All supply lines of a floor-mounted robot plug in at the back of its base. Design the panel that closes the opening there and carries the sockets.

- Opening: 346 × 98 mm, in a recess of 470 × 160 mm.
- Fixing: eight M6 threads round the opening's centre, at ±62 and ±184 mm along and ±60 mm up and down. A soft seal lies underneath.
- Power socket, 480 V: needs an 86 × 35 mm cut-out and four M4 screws at ±51.5 and ±16 mm; its flange is 113 × 43 mm.
- Signal socket: 20 mm thread, 28 mm head.
- Tool signals and tool air: 16 mm threads, heads of 20 and 21 mm.
- Four brake release buttons: 16 mm threads, 25 mm heads, each with a guard collar that stands 8 mm proud of the button. Nobody should press one while handling a plug.
- Dust and hose water. 600 a year.

Flat sheet is enough here, and a laser cuts every opening in one go. I use 3 mm DC01, painted: stiff enough to press the seal between screws 124 mm apart, and thin enough for the sockets' lock nuts. Paint and the soft seal alone would leave the plate without a sure earth, though it carries a 480 V socket. So an M6 stud, 16 mm long, is welded to its back, 20 mm below the power socket's cut-out, and kept free of paint. It takes a 2.5 mm² earth wire to the base and holds nothing else, so that the plate stays earthed when the socket is unscrewed. The base's one earth screw is taken by the socket's own wire, so I ask the base's designer for a second M6 thread beside it, 14 mm deep, in a face free of paint.

The plate is 390 × 140 mm with 8 mm corners. It covers the opening by about 20 mm all round, which gives the seal its width and the eight 6.6 mm screw holes their edge.

The power socket sits in the middle, with the air coupling on one side and the tool and signal sockets on the other. The four buttons form a block at the far end beyond the air coupling, away from the electrical plugs. The air coupling's head is only 13 mm from the nearest button's; there the guard collars keep a hand from pressing it. The buttons are 30 mm apart along the plate and 36 mm across it, so their heads stay 5 mm apart. The holes for threaded fittings are 0.2 mm over their threads.

The part in CadQuery (millimetres):

```python
"""Connector plate."""

import cadquery as cq

CLEAR = {4: 4.5, 5: 5.5, 6: 6.6, 8: 9, 10: 11, 12: 13.5, 16: 17.5}  # ISO 273, medium
PANEL = (390, 140, 8)
SHEET = 3
PANEL_SCREWS = [(u, v) for u in (-184, -62, 62, 184) for v in (-60, 60)]

POWER_AT, SIGNAL_AT, USER_AT, AIR_AT, BUTTONS = (0, 5), (135, 0), (88, 5), (-88, 5), [(u, v) for u in (-152, -122) for v in (-18, 18)]
POWER_SCREWS = [(u, v) for u in (-51.5, 51.5) for v in (-16, 16)]  # housing size 16 B
EARTH_AT, EARTH_STUD = (0, -32.5), (6, 16)  # M6 stud for the earth wire, welded to the back and kept free of paint: thread, length

length, width, corner = PANEL

window = (
    cq.Workplane("XY")
    .center(*POWER_AT)
    .rect(86, 35)
    .extrude(SHEET)
    .edges("|Z")
    .fillet(2)
)

stud = (
    cq.Workplane("XY")
    .center(*EARTH_AT)
    .circle(EARTH_STUD[0] / 2)
    .extrude(-EARTH_STUD[1])
)

result = (
    cq.Workplane("XY")
    .rect(length, width)
    .extrude(SHEET)
    .edges("|Z")
    .fillet(corner)
    .cut(window)
    .faces(">Z")
    .workplane(origin=(0, 0, SHEET))
    .pushPoints(PANEL_SCREWS)
    .hole(CLEAR[6])
    .pushPoints([SIGNAL_AT])
    .hole(20.2)
    .pushPoints([USER_AT, AIR_AT, *BUTTONS])
    .hole(16.2)
    .pushPoints([(u + POWER_AT[0], v + POWER_AT[1]) for u, v in POWER_SCREWS])
    .hole(CLEAR[4])
    .union(stud)
)
```
